- Trips three optical fork sensors as a camera lift's carriage passes them at 100 mm/s.
- Datum: the carriage plate's back face, on its middle plane, midway in height between two M3 threads. These lie 12 mm right, 8 mm above and below.
- The forks' gaps are 5 mm wide, centred on the middle plane, and reach from 14 to 26 mm off the plate.
- At the lower stop the lower sensor's beam stands 13 mm below the datum; at the upper stop the upper one's stands 13 mm above. Each must switch just there.
- A home sensor sits 63 mm above the lower one. Only one may be covered at a time.
- Screw heads, 10 mm across, lie 11 mm left and right, 19 mm down. A guide block starts 33 mm right.
- No load; dry, some dust. 40 a year.

Since the edges do the switching, the sensors fix the height: 13 mm up and 13 down, 26 in all. That is well under the 63 mm to the home sensor, so two are never covered together. It also clears the screw heads below by 1 mm.

The blade stands on the middle plane and reaches 24 mm off the plate. It enters the forks by 10 mm and stops 2 mm short of their bottom. At 1 mm thick it has 2 mm free on each side, enough for a bend that is slightly off.

Nothing loads it, so one laser-cut strip of galvanised sheet with a single bend will do; it is opaque and needs no coating. The foot reaches 18 mm to the right, clear of the guide block, and has two 3.4 mm holes, whose play lets the blade be centred in the forks.

The model, in CadQuery:

```python
"""Flag."""

import cadquery as cq

CLEAR = {2: 2.4, 3: 3.4, 4: 4.5, 5: 5.5, 6: 6.6, 8: 9, 12: 13.5, 16: 17.5}


def grid(us, vs):
    return [(u, v) for u in us for v in vs]


def pair(u, about=0):
    return (about - u, about + u)


flag_t = 1
flag_foot = 18
flag_out = 24
flag_half = 13
flag_screws = grid((12,), pair(8))


def folded(foot, out, t, radius):
    """The section of a bent sheet."""
    bend = radius + t
    return (
        cq.Workplane("XY")
        .moveTo(foot, 0)
        .lineTo(bend - t / 2, 0)
        .tangentArcPoint((-t / 2, bend), relative=False)
        .lineTo(-t / 2, out)
        .lineTo(t / 2, out)
        .lineTo(t / 2, bend)
        .tangentArcPoint((bend - t / 2, t), relative=False)
        .lineTo(foot, t)
        .close()
    )


flag = folded(flag_foot, flag_out, flag_t, flag_t).extrude(flag_half, both=True)
screws = cq.Workplane("XZ").pushPoints(flag_screws).circle(CLEAR[3] / 2).extrude(-flag_t)

result = flag.cut(screws)
```
